Three of these under a wafer cassette locate it on the pins of a load port; 300 a year.

- Each is fixed under a 5 mm base plate whose outer face is 26 mm above the port's datum. Nothing may reach below the datum.
- The plate has countersunk M4 holes at (±24, ±14) mm and 4.03 mm dowel holes, 3.5 mm deep, at (±24, 0). The x axis points away from the cassette's centre.
- The pin is 12 mm across, round-ended and 13 mm high. It meets the block at x 10.6 in two places and x 13.5 in the third. Inner pins may be used at x −17.4 or −10.5.
- The standard asks for a 90° groove along x, apex 14.5 mm above the datum.
- A cassette set down 10 mm off in any direction must still find its pins.
- Load: 14 kg over the three. Dry, up to 550 °C.

The misplacement sets the size. Along the groove a pin centre can land anywhere from −27.4 to 23.5 mm, so a block 60 mm long catches every case and one piece serves all three places. Across it, the vee is 13.5 mm deep and so reaches 13.5 mm each side, more than the 10 mm asked.

The block is 38 mm wide, which leaves a 5.5 mm land beside the groove, and 25 mm high, which stops 1 mm short of the datum. The apex lies 11.5 mm from the plate. A 1 mm round at the root suits the cutter and still clears the pin's tip.

I mill it from 303 bar, with the vee cut straight through. Four blind M4 threads hold it. Two pressed dowels keep its place; their 6 mm deep holes stop well under the groove.

The part in OpenSCAD (millimetres):

```openscad
// Groove block. A 90 degree vee for one pin of the load port.
// Drawn upside down: z = 0 lies against the base plate, and z points down to the port's datum, at z = 26.

$fn = 96;

FIRST_SHELF = 13;
EDGE = 0.5;
M4 = 4;
M4_DRILL = 3.3;
TAP_DEPTH = 6.5;
DRILL_DEPTH = 8.5;
DOWEL_L = 8;
DOWEL_OUT = 3;
DOWEL_ROOM = 0.5;
DOWEL_DRILL = 3.7;
DOWEL_TIGHT = 3.99;
PLATE_T = 5;
SHELF_OVER_DATUM = 44;
APEX_OVER_DATUM = 14.5;
DATUM = SHELF_OVER_DATUM - FIRST_SHELF;
BLOCK_L = 60;
BLOCK_W = 38;
BLOCK_H = 25;
BLOCK_R = 1.5;
VEE_R = 1;
BLOCK_HOLE_X = 24;
BLOCK_HOLE_Y = 14;
VEE_APEX = DATUM - APEX_OVER_DATUM - PLATE_T;
REAM_DEPTH = DOWEL_L - DOWEL_OUT + DOWEL_ROOM;
eps = 0.01;

function both(x, y) = [[x, y], [-x, y]];

BLOCK_SCREWS = concat(both(BLOCK_HOLE_X, BLOCK_HOLE_Y), both(BLOCK_HOLE_X, -BLOCK_HOLE_Y));
BLOCK_DOWELS = both(BLOCK_HOLE_X, 0);

// The room of a tapped or reamed blind hole under z = 0.
module blind_hole(d, drill, depth = TAP_DEPTH, beyond = DRILL_DEPTH - TAP_DEPTH) {
    translate([0, 0, -depth])
        cylinder(d = d, h = depth + eps);
    translate([0, 0, -depth - beyond])
        cylinder(d = drill, h = depth + beyond);
}

module rounded_rectangle(l, w, r) {
    offset(r = r)
        square([l - 2 * r, w - 2 * r], center = true);
}

module blank() {
    hull() {
        linear_extrude(BLOCK_H - EDGE)
            rounded_rectangle(BLOCK_L, BLOCK_W, BLOCK_R);
        linear_extrude(BLOCK_H)
            rounded_rectangle(BLOCK_L - 2 * EDGE, BLOCK_W - 2 * EDGE, BLOCK_R - EDGE);
    }
}

module vee() {
    rotate([90, 0, 90])
        linear_extrude(2 * BLOCK_L, center = true)
            offset(r = VEE_R)
                offset(delta = -VEE_R)
                    polygon([
                        [0, VEE_APEX],
                        [BLOCK_H, VEE_APEX + BLOCK_H],
                        [-BLOCK_H, VEE_APEX + BLOCK_H]
                    ]);
}

difference() {
    blank();
    vee();
    rotate([0, 180, 0]) {
        for (p = BLOCK_SCREWS)
            translate(p)
                blind_hole(M4, M4_DRILL);
        for (p = BLOCK_DOWELS)
            translate(p)
                blind_hole(DOWEL_TIGHT, DOWEL_DRILL, REAM_DEPTH, DOWEL_ROOM);
    }
}
```
